Two yokes, 2,000 a year, close the three-leg core of a 60 Hz dry-type transformer at bottom and top, the upper one after the coils are on. Each joins legs 70 mm wide and 115 mm deep at 145 mm centres, with ends cut at 45 degrees and joints that lap by 10 mm; it carries the flux of 3 V a turn, and the whole core of about 86 kg may lose 105 W. Measured from the middle leg's axis, a clamp on each face has 11 mm holes at 38 and 114 mm to both sides, at the yoke's mid-height, for bolts that pull 5 kN each, and coil blocks push on the window side with up to 1 kN each at 51.5 and 93.5 mm.

Core loss decides the steel: grain-oriented strip 0.23 mm thick, at most 0.99 W/kg at 1.5 T. Strips are sheared, notched and pierced, then stacked to 115 mm, so the upper yoke can be laced in over the coils.

The yoke is 70 mm high, like the legs are wide. With 96% steel the flux density is 3/(4.44 x 60 x 0.00773) = 1.46 T. Beside an 11 mm bolt hole only 59 mm is left, and it rises to 1.73 T, which I accept.

Each strip is 360 mm long on its outer edge and 220 mm on the inner, with 45 degree ends and a notch 70 mm wide and 35 mm deep for the middle leg. The mitres keep the flux along the grain. Alternate books are shifted 5 mm each way, which gives the 10 mm lap. The holes stay in line because one strip, pierced 5 mm off centre, is simply turned over.

The part in build123d (millimetres):

```python
"""Yoke. The lower yoke, notched for the middle leg; the upper one is the same, turned over."""

from build123d import *

LEG_W = 70
STACK = 115
WINDOW_W = 75
LEG_PITCH = LEG_W + WINDOW_W
LAP, BOOKS = 10, 23  # the joints lap every two strips; drawn in books of 5 mm
CLAMP_BOLT_PITCH, CLAMP_BOLT_COUNT, YOKE_HOLE = 76, 4, 11


def row(pitch, count):
    return [(i - (count - 1) / 2) * pitch for i in range(count)]


Y = Vector(0, 1, 0)
CLAMP_BOLTS = row(CLAMP_BOLT_PITCH, CLAMP_BOLT_COUNT)


def facing(point, way):
    return Plane(point, z_dir=way).location


def packet(outline):
    """A stack of like core strips, shifted to and fro so that each book bridges the joints of the next."""
    with BuildPart() as strips:
        for i in range(BOOKS):
            with BuildSketch(Plane.XZ.offset(STACK * (i / BOOKS - 0.5))):
                Polygon(*outline((-1) ** i * LAP / 2), align=None)
        extrude(amount=STACK / BOOKS)
    return strips.part


half = LEG_W / 2
strip = [(-LEG_PITCH - half, -half), (LEG_PITCH + half, -half), (LEG_PITCH - half, half),
         (half, half), (0, 0), (-half, half), (half - LEG_PITCH, half)]
with BuildPart() as yoke:
    add(packet(lambda shift: [(x + shift, z) for x, z in strip]))
    with Locations([facing((x, 0, 0), Y) for x in CLAMP_BOLTS]):
        Hole(YOKE_HOLE / 2)

result = yoke.part
```
